The outer side of each press column is bare above a bolted stand plate. It needs a cover that finishes it off towards the gangway.

Heights are from the floor, depths from the column's front face.
- The column is a tube 250 deep, its edges rounded to a radius of 24, so its outer face is flat from 24 to 226. It runs up to 2680.
- The stand plate ends at 1530 and begins 5 behind the front face. A drive cover stands just in front of the column.
- A screwed plug, 37 across, closes an inspection hole at height 1870, depth 100. It must come out with the cover in place.
- No load but knocks. Painted surroundings, dry hall.
- It fits left and right; 20 a year.

With a flat face behind it, the cover can be a flat sheet: no folds, no frame, and the same piece turned over serves the other side. I laser-cut it from 3 mm S235, thick enough not to dent or rattle between its screws, and paint it.

It begins 2 above the stand plate and 5 behind the column's front, in line with the stand plate's edge and clear of the drive cover. It ends level with the column's rear face and at a height of 2420. That makes it 245 x 888. Over the column's rounded edges it stands free, by 19 at the front and 24 at the rear. A hard shove of 500 N on 50 mm of the rear edge stresses the sheet there to 500 x 24 / (50 x 3² / 6) = 160 N/mm² at most; S235 yields at 235, so it springs back.

A 42 mm hole leaves the plug free all round, so it can be unscrewed without touching the cover. Four M6 screws near the corners go into threads in the column wall. An upright slot of 14 x 300 is cut at a height of 2220. The column wall behind it is closed, so it is there for looks alone and can be left out.

The part in build123d (millimetres):

```python
"""Column cover, drawn lying flat: x is the depth from the column's front, y the height from the floor."""

from build123d import *

STOUT = 3
MAIN_TUBE = (150, 250, 16, 24)
COLUMN_REAR = MAIN_TUBE[1]
STAND_TOP = 1530
STAND_FRONT = 5
SIGHT_HOLE, SIGHT_D = (100, 1870), 32
COLUMN_COVER_TOP, COLUMN_COVER_SLOT, COLUMN_COVER_SCREWS = 2420, (100, 2220, 14, 300), [(y, z) for y in (40, 210) for z in (1560, 2390)]
CLEAR = {3: 3.4, 5: 5.5, 6: 6.6, 8: 9, 10: 11, 12: 13.5, 16: 17.5, 20: 22}
UP = (0, 0, 1)
ON = (Align.CENTER, Align.CENTER, Align.MIN)


def level(points, z):
    return [(x, y, z) for x, y in points]


def round_step(d, z0, z1, at=((0, 0),), mode=Mode.ADD):
    with Locations(*level(at, z0)):
        Cylinder(d / 2, z1 - z0, align=ON, mode=mode)


def bore(d, z0, z1, at=((0, 0),)):
    round_step(d, z0, z1, at, Mode.SUBTRACT)


def pad(w, h, z0, z1, r=0, at=((0, 0),), mode=Mode.ADD):
    with BuildSketch(Plane.XY.offset(z0), mode=Mode.PRIVATE) as outline:
        with Locations(*at):
            RectangleRounded(w, h, r) if r else Rectangle(w, h)
    extrude(outline.sketch, z1 - z0, mode=mode)


def pocket(w, h, z0, z1, r=0, at=((0, 0),)):
    pad(w, h, z0, z1, r, at, Mode.SUBTRACT)


def plate(corners, thickness):
    with BuildSketch(mode=Mode.PRIVATE) as outline:
        Polygon(*corners, align=None)
    extrude(outline.sketch, thickness, dir=UP)


def between(x0, x1, y0, y1):
    return [(x0, y0), (x1, y0), (x1, y1), (x0, y1)]


y, z, w, h = COLUMN_COVER_SLOT
with BuildPart() as part:
    plate(between(STAND_FRONT, COLUMN_REAR, STAND_TOP + 2, COLUMN_COVER_TOP), STOUT)
    pocket(w, h, 0, STOUT, 5, [(y, z)])
    bore(SIGHT_D + 10, 0, STOUT, [SIGHT_HOLE])
    bore(CLEAR[6], 0, STOUT, COLUMN_COVER_SCREWS)

result = part.part
```
